A robot vacuum's bin is dropped in from above, and its rear then has to seal against the duct to the fan.
- The duct's mouth is 44 x 11.5 mm with R3 corners, in a flange that is 3 mm wide all round.
- Flange and bin are parallel, lean 5 degrees, and stand 2.2 mm apart when the bin is seated.
- The bin rises straight up, by hand, many hundreds of times. The seal stays on the duct.
- 1.2 kPa of suction, fine dust, moulding tolerances of a few tenths in the gap.
- Little force on the bin, or it won't seat by its own weight.
- 60,000 a year.

A gap that varies by tenths and a light bin ask for something very soft, so this is a ring of foam. A steel-rule die cuts it from sheet, which costs little in tooling.

The ring covers the flange: 50 x 17.5 mm outside, with an opening of 44 x 11.5 mm that leaves the air's way clear.

The thickness is the real choice. At 3 mm the seated bin squeezes it by 0.8 mm, a little over a quarter. If the gap comes out 0.3 mm wider, 0.5 mm of squeeze is left. A 2.5 mm sheet would have nothing left there, and a much thicker one would push the bin away.

The leaning faces do the rest. As the bin rises, the gap opens, and after 0.8/sin 5° = 9 mm the foam is free. It rubs over that short stretch only.

The part in CadQuery (millimetres):

```python
"""Outlet seal."""

import cadquery as cq

OUTLET_HALF = 22
OUTLET_Z = (37, 48.5)
SEAL_T = 3
SEAL_W = 3


def pad(x0, x1, y0, y1, r, height):
    return (
        cq.Workplane("XY")
        .center((x0 + x1) / 2, (y0 + y1) / 2)
        .rect(x1 - x0, y1 - y0)
        .extrude(height)
        .edges("|Z")
        .fillet(r)
    )


half = OUTLET_HALF
heights = OUTLET_Z

opening = pad(-half, half, heights[0], heights[1], 3, SEAL_T)

result = pad(
    -half - SEAL_W, half + SEAL_W, heights[0] - SEAL_W, heights[1] + SEAL_W, 3, SEAL_T
).cut(opening)
```
